The part wanted is the top of a drone motor's rotor. It ties the propeller and the shaft to the steel ring that carries the magnets. Heights are from the motor's mounting face.

The ring is 46 outside, 43.3 inside, and ends at 24.8. Inside it the magnets, 41.5 in the bore, end at 22.5. Coils rise to 24.0 between radii 11.5 and 19.3. The stationary stem, radius 8.5, and the upper bearing end at 22.5; the bearing's inner ring is 7.6 across. The shaft is 5.03 where it is pressed in, with a 6.5 x 1 collar above, its underside at 27.3. The propeller sits at 28.5 on a 28 mm hub, held by two M3 screws 12 apart.

It turns at up to 4,100 rpm with 1.05 N m, and the propeller can lift with 70 N. Air must leave through it to cool the coils. We make 1,200 a year.

Everything here has to run true to the shaft, so bore, hub and ring seat are turned together, in 7075-T6 for strength in thin sections.

The hub is 18 mm across and gives the M3 threads 5.3 mm of depth. A recess in its top takes the shaft's collar, which holds the bell down against the propeller's lift. Below, a 7 mm boss touches only the bearing's inner ring.

A spigot of 43.26 mm enters the steel ring by 2.3 mm and centres it for bonding. It ends level with the magnets.

The web between is 2 mm thick and clears the coils by 0.8 mm. Six windows from radius 11 to 20 let the air out and leave spokes 3 mm wide. Peak torque puts about 9 N on each spoke at the rim. Over 9 mm that bends it to roughly 26 MPa, so the spokes can be this slim.

The model, in FreeCAD:

```python
"""Bell."""

import FreeCAD as App
import Part
from FreeCAD import Vector

LEAD_IN = 0.4
EDGE_BREAK = 0.3
MOTOR_D = 46
MOTOR_H = 28.5
STACK_Z = 6.5
STACK_H = 16
GLUE_GAP = 0.04
STACK_TOP = STACK_Z + STACK_H
SHAFT_D = 5
MAGNET_ID = 41.5
RING_ID = 43.3
WEB_Z, WEB_T, BELL_EDGE, HUB_D = 24.8, 2, 1.2, 18
SPIGOT_ID, HUB_Z, RACE_BOSS_D = MAGNET_ID, 23.2, 7
SPOKES, SPOKE_W, BELL_WINDOW_R, BELL_CORNER = 6, 3, (11, 20), 2.2
COLLAR_D = 6.5
COLLAR_T = 1
COLLAR_PLAY = 0.2
PROP_SCREWS = 12
PROP_HOLES = [(-PROP_SCREWS / 2, 0), (PROP_SCREWS / 2, 0)]


def bell_windows():
    windows = Part.makeCylinder(BELL_WINDOW_R[1], MOTOR_H)
    windows = windows.cut(Part.makeCylinder(BELL_WINDOW_R[0], MOTOR_H))
    for i in range(SPOKES):
        spoke = Part.makeBox(MOTOR_D / 2, SPOKE_W, MOTOR_H, Vector(0, -SPOKE_W / 2, 0))
        spoke.rotate(Vector(0, 0, 0), Vector(0, 0, 1), i * 360 / SPOKES)
        windows = windows.cut(spoke)
    # only the upright corner edges have their centre at half height
    corners = [e for e in windows.Edges if abs(e.CenterOfMass.z - MOTOR_H / 2) < 0.01]
    return windows.makeFillet(BELL_CORNER, corners)


COLLAR_Z = MOTOR_H - COLLAR_T - COLLAR_PLAY

spigot, top = (RING_ID - GLUE_GAP) / 2, WEB_Z + WEB_T
profile = [(SHAFT_D / 2, STACK_TOP), (RACE_BOSS_D / 2, STACK_TOP), (RACE_BOSS_D / 2, HUB_Z), (HUB_D / 2, HUB_Z), (HUB_D / 2, WEB_Z),
           (SPIGOT_ID / 2, WEB_Z), (SPIGOT_ID / 2, STACK_TOP), (spigot - LEAD_IN, STACK_TOP), (spigot, STACK_TOP + LEAD_IN), (spigot, WEB_Z),
           (MOTOR_D / 2, WEB_Z), (MOTOR_D / 2, top - BELL_EDGE), (MOTOR_D / 2 - BELL_EDGE, top), (HUB_D / 2, top), (HUB_D / 2, MOTOR_H),
           ((COLLAR_D + COLLAR_PLAY) / 2, MOTOR_H), ((COLLAR_D + COLLAR_PLAY) / 2, COLLAR_Z), (SHAFT_D / 2 + EDGE_BREAK, COLLAR_Z),
           (SHAFT_D / 2, COLLAR_Z - EDGE_BREAK)]
points = [Vector(x, 0, z) for x, z in profile]
face = Part.Face(Part.makePolygon(points + points[:1]))
bell = face.revolve(Vector(0, 0, 0), Vector(0, 0, 1), 360)
bell = bell.cut(bell_windows())
for x, y in PROP_HOLES:
    bell = bell.cut(Part.makeCylinder(3 / 2, MOTOR_H + 1, Vector(x, y, 0)))

result = bell
Part.show(result)
```
